A 10 mm cable enters a hollow shaft that turns ±150° and must twist evenly, so it has to be held on the shaft's axis just before it goes in.

- Fixing: a flat boss, 28 mm wide, facing away from the shaft. Two M4 threads, 14 mm apart, lie level with each other 46 mm above the axis.
- The boss face is 86 mm behind the shaft's lined mouth.
- The cable is held with ordinary ties between the boss face and the shaft.
- A cover closes the space 10 mm behind the boss face at its rim.
- Above the boss the space ends at a round cast wall, 53 mm from the axis.
- Pull along the cable: 20 N.
- Dry, inside a housing, 1,000 wanted yearly.

The cable needs a short shelf along the axis, hung from threads 46 mm higher. One strip with one bend does that. I cut it from 1.9 mm DC01, bend it and zinc-plate it.

The flat leg is 26 mm wide, so it stays on the boss, and has two 4.5 mm holes. It ends 5 mm above the screws, where square corners would come within 0.4 mm of the round wall. A casting may be further out than that, so both corners are rounded to 5 mm, which leaves 1.3 mm. It drops 41 mm from the screws. That puts the tab's underside 5 mm above the axis, exactly the cable's radius, so a tied cable lies at the right height without adjustment. The tab runs 22 mm toward the shaft, room for two ties side by side, and leaves 67 mm of free cable between the first slots and the mouth.

On a plain tab the cable could be tied up to 8 mm off the axis, and only friction would keep the ties from sliding off the free end. So the tab has two pairs of deburred slots for 3.6 mm ties, each slot 5 mm along the cable and 2.5 mm across. The slots of a pair lie astride the axis, 12.5 mm between centres. Their inner edges are then 10 mm apart, the cable's own width, so a tie drawn tight centres it. The pairs begin 3 and 10 mm from the free end.

A 20 N pull acts 46 mm below the screws. At the line of holes 17 mm of width remains, and the stress is about 90 MPa, which soft sheet bears.

The model, in FreeCAD:

```python
"""Tie bracket. The origin lies midway between the screws on the boss face, 46 mm above the shaft's axis; y points up and z away from the shaft."""

import math
import FreeCAD as App
import Part
from FreeCAD import Vector

M4_CLEAR = 4.5
WRIST_CABLE = 10
LID_T = 1.9

BRACKET_Z = 46
BRACKET = (26, 22)
BRACKET_HOLES = [(-7, 0), (7, 0)]
TIE_DROP, TIE_TOP = BRACKET_Z - WRIST_CABLE / 2, 5
TIE_CORNER = 5  # keeps the leg clear of the round cast wall
# Deburred slots for 3.6 mm ties: size across and along the cable, corner radius, distance between a pair's centres, and where the pairs begin from the free end
TIE_SLOT, TIE_SLOT_R, TIE_SLOTS_APART, TIE_SLOTS_AT = (2.5, 5), 0.5, 12.5, (3, 10)

t, tab = LID_T, -BRACKET[1]
side = -BRACKET[0] / 2


def point(y, z):
    """A point on the bracket's left side."""
    return Vector(side, y, z)


def bend(radius):
    """Three points of the bend, from the plate to the tab."""
    y, z = 2 * t - TIE_DROP, -t
    d = radius * math.sqrt(0.5)
    return [point(y, z + radius), point(y - d, z + d), point(y - radius, z)]


outer = Part.Arc(*bend(2 * t)).toShape()
inner = Part.Arc(*reversed(bend(t))).toShape()
plate = Part.makePolygon([point(2 * t - TIE_DROP, 0), point(TIE_TOP, 0), point(TIE_TOP, t), point(2 * t - TIE_DROP, t)])
leg = Part.makePolygon([point(-TIE_DROP, -t), point(-TIE_DROP, tab), point(t - TIE_DROP, tab), point(t - TIE_DROP, -t)])
profile = Part.Wire([plate, outer, leg, inner])
part = Part.Face(profile).extrude(Vector(BRACKET[0], 0, 0))

corners = [e for e in part.Edges
           if abs(e.CenterOfMass.y - TIE_TOP) < 1e-4 and abs(abs(e.CenterOfMass.x) - BRACKET[0] / 2) < 1e-4]
part = part.makeFillet(TIE_CORNER, corners)

tools = []
for x in (-TIE_SLOTS_APART / 2, TIE_SLOTS_APART / 2):
    for start in TIE_SLOTS_AT:
        slot = Part.makeBox(TIE_SLOT[0], t + 2, TIE_SLOT[1], Vector(x - TIE_SLOT[0] / 2, -TIE_DROP - 1, tab + start))
        tools.append(slot.makeFillet(TIE_SLOT_R, [e for e in slot.Edges if e.BoundBox.YLength > t]))
for x, y in BRACKET_HOLES:
    tools.append(Part.makeCylinder(M4_CLEAR / 2, t + 2, Vector(x, y, -1)))

result = part.cut(tools)
Part.show(result)
```
